Design the floor of a small rover's electronics box; we need one this year. Datum: the centre line above the cross axle, x across, y rearward, in mm.

- Below: axle housing, 33 across by 40 long, M4 threads at x ±11.5, y ±14.5.
- Box frame: M3 threads at x ±69.5, y -143, -81, -19 and 43; also x ±35, y -193.5 and 93.5.
- Power board standoffs, M3: x ±52, y -115 and -43.
- Computer standoffs, M2.5: x -51 and 7, y -176.5 and -127.5.
- Battery strap, M3: x ±40, y 54.5.
- Lead grommets for 20 mm holes: x ±52, y ±26.

The end panels' inner faces are at y -197.5 and 97.5; the side panels' outer faces are at x ±76. A hand may press down with 100 N at y -200. The surroundings are dusty.

The hand's 100 N acts 200 mm ahead of the axle, so 20 N m must pass through this plate into the housing. If the housing's front edge, 180 mm from the hand, is the fulcrum, the rear pair of M4 screws has a lever of 34.5 mm and carries about 260 N each.

I use 3 mm 6061-T6 sheet. Every feature is a plain hole through a flat plate, so one laser cut makes it all, with no tooling for a single piece. The plate is 152 mm wide, flush with the side panels, and 294.5 long, which leaves 0.25 mm at each end panel.

M3 screws get 3.4 mm holes, M4 4.5 and the computer's M2.5 3.0. The four 20 mm holes sit close to the axle and take material from the loaded zone. Bending there, round the narrow housing, is to be tested with the full hand load.

The part in build123d (millimetres):

```python
"""Floor."""

from build123d import *

CORNERS = {"front left": (-1, -1), "front right": (1, -1), "rear left": (-1, 1), "rear right": (1, 1)}
CLEAR = {1.6: 1.8, 2: 2.4, 2.5: 2.9, 3: 3.4, 4: 4.5, 5: 5.5}  # ISO 273 clearance holes
HOUSING_SCREWS = (23, 29)
BODY_W = 152
BODY_L = 300
BODY_Y = -50
END_T = 2.5
SIDE_T = 1.5
SEAM = 0.25
FLOOR_T = 3
BAR = 10
FRAME_T = 8
PANEL_L = BODY_L - 2 * END_T
FRAME_W = BODY_W - 2 * SIDE_T
RAIL_X = (FRAME_W - BAR) / 2
FRAME_Y = (PANEL_L - FRAME_T) / 2
RAIL_TOP_HOLES = (-93, -31, 31, 93)
FRAME_TOP_HOLE = 35
PLATE_HOLES = [(s * RAIL_X, BODY_Y + y) for y in RAIL_TOP_HOLES for s in (-1, 1)] + [(s * FRAME_TOP_HOLE, BODY_Y + t * FRAME_Y) for s in (-1, 1) for t in (-1, 1)]
POWER_HOLES = (104, 72)
POWER_AT = (0, -79)
COMPUTER_HOLES = (58, 49)
COMPUTER_AT = (-22, -152)
BATTERY_Y = 54.5
STRAP_HOLES = 80
FLOOR_GROMMET, FLOOR_GROMMET_AT = (20, 7.5, 24, FLOOR_T), (52, 26)  # hole, bore, flange, panel; the hole passes the leads' plugs, and the grommet is split to go round the leads


def grid_of(size, at=(0, 0)):
    return [(at[0] + s * size[0] / 2, at[1] + t * size[1] / 2) for s in (-1, 1) for t in (-1, 1)]


FLOOR_GROMMETS = [(s * FLOOR_GROMMET_AT[0], t * FLOOR_GROMMET_AT[1]) for s, t in CORNERS.values()]
STRAP_SCREWS = [(s * STRAP_HOLES / 2, BATTERY_Y) for s in (-1, 1)]


def panel_outline(length, width, holes, at=(0, 0)):
    """A flat panel with its holes, as (diameter, places)."""
    with BuildSketch() as outline:
        with Locations(at):
            Rectangle(length, width)
        for d, places in holes:
            with Locations(places):
                Circle(d / 2, mode=Mode.SUBTRACT)
    return outline.sketch


holes = [(CLEAR[3], PLATE_HOLES + STRAP_SCREWS + grid_of(POWER_HOLES, POWER_AT)), (CLEAR[4], grid_of(HOUSING_SCREWS)), (CLEAR[3] - 0.4, grid_of(COMPUTER_HOLES, COMPUTER_AT)), (FLOOR_GROMMET[0], FLOOR_GROMMETS)]
with BuildPart() as floor:
    extrude(panel_outline(BODY_W, PANEL_L - 2 * SEAM, holes, (0, BODY_Y)), FLOOR_T)

result = floor.part
```
